Two hollow columns carry a machine's beam. Design the plain wall plate from which they are welded. Seven go into each machine, 140 a year; the eighth face carries equipment and is a separate job.

From the floor and the column's axis: the foot flange's top is at 355 mm. The flange measures 620 mm along the beam and 530 across it, with a 340 mm square opening in the middle. M20 bolt heads, 30 mm across flats, stand in rows 280 mm either side of the axis along the beam, and a spanner must reach them. The beam's flat underside is at 1,680 mm and is 550 mm wide.

The beam's drive can push 6,300 N lengthwise, 1,600 mm above the flange. Sway matters more than strength, because a tool hangs from the beam.

Sway asks for a wide, thin-walled box. The bolt rows limit its width: at 490 mm square the wall stands 35 mm from the bolts' centres, which leaves about 18 mm beside the corner of a head.

Each wall is an S235 plate of 482 x 1,325 x 8 mm. It reaches one corner of the box and stops 8 mm short of the next, where it butts against its neighbour. So all four sides take the same plate. But each corner is flush outside, where a fillet finds no room, and the last wall shuts off the inside. So the long edge that butts has a 5 mm x 45° bevel on its outer side, which forms a groove against the neighbour for a weld from outside; the other 3 mm of the edge stay square and butt. The eighth plate closes a corner in the same way, so its designer is asked for the same bevel.

The box has I = (490⁴ - 474⁴) / 12 = 6.0 x 10⁸ mm⁴. If one column took the whole 6,300 N, it would sway 6,300 x 1,600³ / (3 x 210,000 x 6.0 x 10⁸) = 0.07 mm, at about 4 MPa.

Laser cutting gives square edges and an even length, so all four walls seat fully on the beam before welding. The bevel is milled on the cut plate.

CAD program (build123d, mm):

```python
"""Column wall. x = 0 is the column's axis, y = 0 the wall's outer face, z = 0 the foot flange's top, 355 above the floor."""

from build123d import *

BEDDING = 5  # steel-filled epoxy under the foot flange
BASE_Z = (45, 300)
COLUMN = 490
COLUMN_T = 8
BEVEL = 5  # at 45 degrees, the groove for the corner's outside weld
FLANGE_T = 25
COLUMN_Z = BASE_Z[1] + 2 * FLANGE_T + BEDDING
BEAM_TOP = 1955
BEAM_T, BEAM_TOP_T, BEAM_WEB = 8, 20, 247
BEAM_Z = BEAM_TOP - BEAM_TOP_T - BEAM_WEB - BEAM_T


def block(x, y, z, mode=Mode.ADD):
    with Locations((sum(x) / 2, sum(y) / 2, sum(z) / 2)):
        Box(abs(x[1] - x[0]), abs(y[1] - y[0]), abs(z[1] - z[0]), mode=mode)


x = (-COLUMN / 2, COLUMN / 2 - COLUMN_T)
y = (0, COLUMN_T)
z = (0, BEAM_Z - COLUMN_Z)

with BuildPart() as plate:
    block(x, y, z)
    chamfer(plate.edges().filter_by(Axis.Z).group_by(Axis.X)[-1].sort_by(Axis.Y)[0], BEVEL)  # the butting edge, on its outer side

result = plate.part
```
